This cover closes a pond pump's impeller chamber, holds the upper end of its fixed shaft, and hangs the 1 kg pump from a skimmer's deck; 20,000 are needed a year. With z = 0 at the chamber's rim on the shaft's axis, the chamber has a 25 mm radius, widening to 26.7 mm for a 50 × 2 mm O-ring from z = -1.5 to -4.3 and to 27.2 mm at the rim, and two outward hooks 10 mm wide at x = ±30.4, z = -17; the shaft's rubber cap, 7.6 mm with 8.6 mm beads, ends at z = 2 and may arrive 2.2 mm off axis, while the impeller's blades reach z = -7.2, its 12 mm boss z = -5.7 and the 9.5 mm washer under the cap z = -4. The 2.4 mm deck starts at z = 2.5, with a 33.5 mm hole, two lug slots 11 mm wide to 20.5 mm radius, 45° from the working position, and a 4.2 mm dimple, 0.9 mm deep, at y = 46; inside pressure is 0.2 bar, and it must open without tools.

Opening by hand decides the fastening: two sprung clips rather than screws. Each is 2 mm thick, 17 mm long to its hook and bends 1 mm, about 3 × 2 × 1 / (2 × 17²) = 1% strain, which ABS takes. Their ends flare out, sloping 30° below the horizontal, so a fingertip under each spreads the clip and lifts the cover. Pressure pushes with at most 0.02 × π × 26.7² = 45 N.

A neck of 33 mm passes the deck, and two ramped lugs draw the cover up as it turns. A lip carries a 0.8 mm pip that clicks into the dimple, and serves as a handle for twisting.

The inlet is 28.6 mm in bore. Three arms, 2 mm wide, hold the shaft's seat in the middle and leave gaps under 8 mm. Below the seat a 30° funnel catches a shaft cap up to 2.8 mm off axis.

One injection moulding does all this; two slides form the clips' windows and the lugs' undersides.

CAD program (build123d, mm):

```python
"""Chamber cover."""

import functools
import math
from build123d import *

WALL = 2.4
DRAFT = 1
FINE_DRAFT = 0.6  # sliding faces, ribs and cores
HOOK_PLAY = 0.3  # behind every catch, so that it always clicks home


def lean(depth, angle=DRAFT):
    """How far a drafted face moves in over that depth."""
    return depth * math.tan(math.radians(angle))


BARB_H = 4
CHAMBER_R, CHAMBER_OUT_R, CHAMBER_TOP = 25, 28.8, 79
GLAND_W = 1.7
GLAND_H = 2.8
SPIGOT_H = 6
GLAND_LEAD = 1.5
CLIP_X, CLIP_W, CLIP_T, CLIP_DROP, CLIP_BARB_W = 29.2, 18, 2, 17, 10
CLIP_KNEE, FLARE_L, FLARE_SLOPE = 20, 14, 30  # a fingertip under each flared end spreads the clip and lifts the cover
INLET_D, NECK_D, SUCTION_LIP, SPIDER_ARMS, SPIDER_H = 28.6, 33, 6, 3, 4.5
LUG_R, LUG_W, LUG_T, LUG_UNDER, LUG_RAMP, LUG_RAMP_L = 20, 10, 2.4, 2 * WALL + 0.1, 0.6, 2.5
PRY_L, PRY_W, PIP_AT, PIP_D, PIP_H, PIP_FLANK = 50, 14, 46, 4, 0.8, 40  # the pry lip's pip clicks into the deck, and holds the bayonet with 0.6 N m
SHAFT_L = 74
SEAT_D = 8
SEAT_Z = 4
SEAT_FLOOR = 1.5
SEAT_DEPTH = 4.2
FUNNEL_H, FUNNEL_ANGLE = 3, 30  # with the cap's nose it catches a shaft that leans by 2.8; the pump lets it lean by 2.2
SHAFT_Z = SEAT_Z + SEAT_FLOOR
UPPER_SEAT_Z = SHAFT_Z + SHAFT_L + SEAT_FLOOR
UP = (Align.CENTER, Align.CENTER, Align.MIN)


def outline(*corners, on=Plane.XZ):
    """A closed sketch through its corners; a third number rounds that corner."""
    with BuildSketch(on) as sketch:
        Polygon(*[corner[:2] for corner in corners], align=None)
        for a, b, *radius in corners:
            if radius:
                fillet(sketch.vertices().sort_by_distance((a, b, 0))[0], radius[0])
    return sketch.sketch


def pad(x, y, z, length, width, radius=0):
    """A level rectangle about that point."""
    with BuildSketch(Plane(origin=(x, y, z))) as sketch:
        RectangleRounded(length, width, radius) if radius else Rectangle(length, width)
    return sketch.sketch


def pip(grow):
    with BuildPart() as cone:
        Cone(PIP_D / 2 + grow, PIP_D / 2 + grow - lean(PIP_H + grow, 90 - PIP_FLANK), PIP_H + grow, align=UP)
    return cone.part


def clip_window():
    with BuildPart() as window:
        with Locations((CLIP_X + CLIP_T, 0, -CLIP_DROP - HOOK_PLAY)):
            Box(3 * CLIP_T, CLIP_BARB_W + 0.6, BARB_H + 2 * HOOK_PLAY, align=UP)
    return window.part


def clip_corners(share):
    """Down a clip and out along its flared end, that share of the way through it from the inner face."""
    slant = lean(CLIP_KNEE, FINE_DRAFT)
    knee, rise = CLIP_X + slant + share * (CLIP_T - 2 * slant), share * CLIP_T / math.cos(math.radians(FLARE_SLOPE))
    return [(CLIP_X + share * CLIP_T, 0), *[(x, rise - CLIP_KNEE - lean(x - CLIP_X, FLARE_SLOPE)) for x in (knee, CLIP_X + FLARE_L)]]


@functools.cache
def make_chamber_cover():  # z from the chamber's rim
    seat = UPPER_SEAT_Z - CHAMBER_TOP
    bore, neck, top = INLET_D / 2, NECK_D / 2, LUG_UNDER + LUG_T
    mouth, funnel = seat - SEAT_DEPTH - FUNNEL_H, SEAT_D / 2 + lean(FUNNEL_H, FUNNEL_ANGLE)
    with BuildPart() as clip:
        extrude(outline(*clip_corners(0), *clip_corners(1)[::-1]), CLIP_W / 2, both=True)
        extrude(pad(CLIP_X, 0, 0, 4 * FLARE_L, CLIP_W), -2 * CLIP_KNEE, taper=FINE_DRAFT, mode=Mode.INTERSECT)
        add(clip_window(), mode=Mode.SUBTRACT)
    with BuildPart() as lugs:  # ramped, so that they draw the cover up to the deck
        half = [(LUG_W / 2, top), (LUG_W / 2, LUG_UNDER + LUG_RAMP), (LUG_W / 2 - LUG_RAMP_L, LUG_UNDER)]
        extrude(outline(*half, *[(-y, z) for y, z in half[::-1]], on=Plane.YZ), LUG_R, both=True)
        Cylinder(LUG_R, top, align=UP, mode=Mode.INTERSECT)
    with BuildPart() as cover:
        with BuildSketch():
            Circle(CHAMBER_OUT_R)
            Rectangle(2 * (CLIP_X + CLIP_T), CLIP_W)
            RectangleRounded(PRY_W, PRY_L, 4, align=(Align.CENTER, Align.MIN))
        extrude(amount=WALL)
        with Locations((0, PIP_AT, WALL)):
            add(pip(0))
        with PolarLocations(0, 2):
            add(clip.part)
        # Spigot that carries the O-ring, with the shoulder that pushes it past the gland's lead-in
        shoulder = CHAMBER_R + GLAND_W - 0.15
        revolve(outline((CHAMBER_R - 2, 0), (shoulder + 0.2, 0), (shoulder, -GLAND_LEAD), (CHAMBER_R, -GLAND_LEAD), (CHAMBER_R, -GLAND_LEAD - GLAND_H),
                        (CHAMBER_R - 0.7, -SPIGOT_H), (CHAMBER_R - 1.9, -SPIGOT_H)), Axis.Z)
        # Inlet: suction lip below, bayonet neck above
        revolve(outline((0, -SUCTION_LIP), (neck - 0.3, -SUCTION_LIP), (neck - 0.1, 0), (neck, WALL), (neck - 0.1, top - 0.5), (neck - 0.6, top), (0, top)), Axis.Z)
        add(lugs.part)
        revolve(outline((0, -SUCTION_LIP), (bore + 0.15, -SUCTION_LIP), (bore, 0), (bore + 0.15, top), (0, top)), Axis.Z, mode=Mode.SUBTRACT)
        # Spider with the seat of the upper shaft cap, and the funnel that finds it
        for k in range(SPIDER_ARMS):
            extrude(pad(bore / 2 + 0.5, 0, 0, bore, 2).rotate(Axis.Z, 90 + k * 360 / SPIDER_ARMS), -SPIDER_H, taper=DRAFT)
        revolve(outline((0, mouth), (funnel + 0.9, mouth), (funnel + 1, 0), (funnel + 0.6, seat + 2, 2), (0, seat + 2)), Axis.Z)
        revolve(outline((0, mouth), (funnel, mouth), (SEAT_D / 2 + lean(SEAT_DEPTH, FINE_DRAFT), seat - SEAT_DEPTH), (SEAT_D / 2, seat), (0, seat)), Axis.Z, mode=Mode.SUBTRACT)
    return cover.part


result = make_chamber_cover()
```
